A link with a spherical rod end at each end holds the two halves of a roller level. Each rod end sits on a 25 mm pin between two steel lugs, and its ball has to stay midway between them. Design what keeps it there; one goes on each side of each ball.

The lugs' faces are 34 mm apart. The ball is 20 wide, with a sphere of 35.5, so its flat end faces are 29.3 across. The rod end's body tilts on the ball by up to 7° and must stay free to do so. It has to go together by hand, with the pin pushed in last.

The link pulls with 25 kN, but almost square to the pin; leaning by under half a degree, it thrusts along the pin with about 0.2 kN. Mud and water get in. 1,600 a year.

This is a plain ring, turned from C45 bar and blackened. There are 7 mm between ball and lug on each side. The ring is 6.8 long, so two of them and the ball leave 0.4 of play, and they slip in by hand.

The outside diameter is the size that matters. At 29 it stays within the ball's 29.3 end face, so the ring bears on the ball alone and the rod end's body can tilt past it. The bore of 25.2 slides over the 25 mm pin.

That leaves a wall of 1.9, which is enough. With edges broken by 0.3, about 110 mm² of face carry the 0.2 kN of thrust, under 2 MPa. The 25 kN goes through the ball into the pin and never reaches the ring.

The part in OpenSCAD (millimetres):

```openscad
// Link spacer.

$fn = 96;

link_spacer = 7;
link_pin_d = 25;

module sleeve(bore, d, length, edge = 0.5) {
    a = bore / 2;
    b = d / 2;
    rotate_extrude()
        polygon([
            [a + edge, 0], [b - edge, 0], [b, edge], [b, length - edge],
            [b - edge, length], [a + edge, length], [a, length - edge], [a, edge]
        ]);
}

sleeve(link_pin_d + 0.2, 29, link_spacer - 0.2, 0.3);
```
